Each of a toy gripper's two fingers hangs on four links and carries a soft pad. Origin at the inner pivot, on the finger's middle plane: x toward the tip, y away from the other finger, z along the pivots.

The links lie in pairs on both faces, z ±8.25 to ±11.25, with 5.65 mm bores at (0, 0) and (−9.5, 13.25). They must swing freely and stay on.

The pad's back sits on a plane at y −3.6, from x 15 to 74.5, 25 mm wide. A frame round it is glued on by four 2.2 mm pegs, 2.1 mm long, at x 12, z ±7 and x 77.5, z ±6. The frame reaches x 8.4 to 82.1 and is 26.2 mm wide. Nothing may stand in front of that plane.

Grip is at most 7 N, anywhere on the pad. The same finger must serve above and below. We use 40,000 a year.

Seven newtons near the tip bends the finger by about half a newton metre at the pivots, so stiffness comes from shape and plain ABS will do. A flat sole, 2.4 mm thick and 27 mm wide, backs the pad and its frame. A 3 mm spine stands on it and deepens from the tip back to the outer pivot, which makes a deep T-section. Low cross ribs stiffen the sole's width.

At the two pivots, 8 mm bosses run out to z ±8, narrowing to 7.7 mm on the way. From them 5.4 mm stubs run to ±11.4, 0.15 mm past the links, so a flanged screw in each end retains a link but leaves it loose. Left round, the inner pivot's boss would stand up to 0.4 mm in front of the pad's plane, so it has a flat at y −3.6 along its whole length.

Everything is symmetrical about the middle plane. The finger therefore works on either side of the gripper from one tool, parts on that plane and draws along the pivots. Only the sole's face, its four 2.5 mm peg holes and the boss's flat point another way, and one slide forms those.

The model, in CadQuery:

```python
"""Finger."""

from math import hypot, radians, tan
import cadquery as cq

WALL = 1.6
DRAFT = 1
RIB_DRAFT = 0.55
ROOT_R = WALL / 4
FLANGED = dict(d=2.6, head=7.6, high=2.4, pilot=1.9, boss=5.4, length=8)


def both(points):
    """Each point and its mirror image across y = 0."""
    return [(x, side * y) for x, y in points for side in (-1, 1)]


def mirrored(points):
    """A whole outline from its half above y = 0."""
    return [*points, *[(x, -y) for x, y in reversed(points) if y]]


PALM_HALF = 8
PIVOT_STEP = (-9.5, 13.25)
PIVOTS = [(0, 0), PIVOT_STEP]
STUB_D = 5.4
STUB_END = 11.4
SOLE_Y, SOLE_T, SOLE_X, SOLE_HALF = -3.6, 2.4, (8, 82.5), 13.5
FRAME_HOLE = 2.5
FRAME_PEGS = both([(12, 7), (77.5, 6)])

back = SOLE_Y + SOLE_T

# the sole, its back falling away to both sides by the draft
fall = 20 * tan(radians(RIB_DRAFT))
sole = (
    cq.Workplane("XZ", origin=(0, SOLE_Y, 0))
    .polyline(mirrored([(SOLE_X[1], 0), (SOLE_X[1] - 0.2, 8), (SOLE_X[1] - 8, SOLE_HALF), (SOLE_X[0] + 5, SOLE_HALF), (SOLE_X[0], 8)]))
    .close()
    .extrude(-SOLE_T - 0.1)
    .edges("|Y").edges(">>X[-3]").fillet(3)
    .edges("|Y").edges(">>X[1] or >>X[-2]").fillet(2)
)
above = (
    cq.Workplane("YZ")
    .polyline([(back, 0), (back - fall, 20), (back + 5, 20), (back + 5, -20), (back - fall, -20)])
    .close()
    .extrude(100)
)

spine = (
    cq.Workplane("XY", origin=(0, 0, -1.5))
    .polyline([(PIVOT_STEP[0], PIVOT_STEP[1] + 3.6), (-4, 2), (0, -3), (SOLE_X[1] - 4, -3), (SOLE_X[1] - 4, back + 1.6), (70, 2.5), (48, 10.2)])
    .close()
    .extrude(3)
    .edges(cq.selectors.NearestToPointSelector((48, 10.2, 0)))
    .fillet(20)
)

# pivot bosses, and the webs that join them to each other and to the sole
bosses = cq.Workplane("XY").pushPoints(PIVOTS).circle(4).extrude(PALM_HALF, both=True, taper=DRAFT)
strip = (
    cq.Workplane(cq.Plane(origin=(PIVOT_STEP[0] / 2, PIVOT_STEP[1] / 2, 0), xDir=(*PIVOT_STEP, 0), normal=(0, 0, 1)))
    .rect(hypot(*PIVOT_STEP), 2.4)
    .extrude(PALM_HALF, both=True, taper=RIB_DRAFT)
)
web = (
    cq.Workplane("XY", origin=((SOLE_X[0] + 2) / 2, (SOLE_Y + 0.2 + back) / 2, 0))
    .rect(SOLE_X[0] + 2, SOLE_T - 0.2)
    .extrude(PALM_HALF, both=True, taper=RIB_DRAFT)
)

ribs = (
    cq.Workplane("XY")
    .placeSketch(
        cq.Sketch()
        .push([(x + 6, back + 0.3) for x in (18, 35, 52)])
        .rect(12, 2.6)
        .reset()
        .vertices()
        .fillet(0.6)
    )
    .extrude(SOLE_HALF - 1.5, both=True, taper=RIB_DRAFT)
)

part = sole.cut(above).union(spine).union(bosses).union(strip).union(web).union(ribs)

# the spine's roots on the sole and the ribs
for way in (-1, 1):
    part = part.edges(
        cq.selectors.BoxSelector((5, back - 0.1, way * 1.4), (78, back + 1.7, way * 1.6))
    ).fillet(ROOT_R)

# straight stubs, with a lead-in at each tip
stubs = (
    cq.Workplane("XY", origin=(0, 0, -STUB_END))
    .pushPoints(PIVOTS)
    .circle(STUB_D / 2)
    .extrude(2 * STUB_END)
    .faces("|Z")
    .edges()
    .chamfer(0.3)
)
part = part.union(stubs)

# pilot holes widen toward the mouth, so that their core pins draw
pilots = (
    cq.Workplane("XY", origin=(0, 0, STUB_END - 10.6))
    .pushPoints(PIVOTS)
    .circle(FLANGED["pilot"] / 2)
    .extrude(10.6 + 0.5, taper=-RIB_DRAFT)
)
part = part.cut(pilots).cut(pilots.mirror("XY"))

# openings in the spine
window = cq.Workplane("XY").box(7.5, 4.2, 4).edges("|Z").fillet(1.6).translate((21.75, 4.7, 0))
part = (
    part.cut(window)
    .cut(cq.Workplane("XY", origin=(12, 7.2, -2)).circle(2).extrude(4))
    .cut(cq.Workplane("XY", origin=(6.2, 8.8, -2)).circle(1.5).extrude(4))
)

# a flat on the inner pivot's boss, flush with the sole
part = part.cut(cq.Workplane("XY").box(10, 1, 2 * (PALM_HALF + 1)).translate((0, SOLE_Y - 0.5, 0)))

frame_holes = (
    cq.Workplane("XZ", origin=(0, back + 1, 0))
    .pushPoints(FRAME_PEGS)
    .circle(FRAME_HOLE / 2)
    .extrude(SOLE_T + 2)
)
result = part.cut(frame_holes)
```
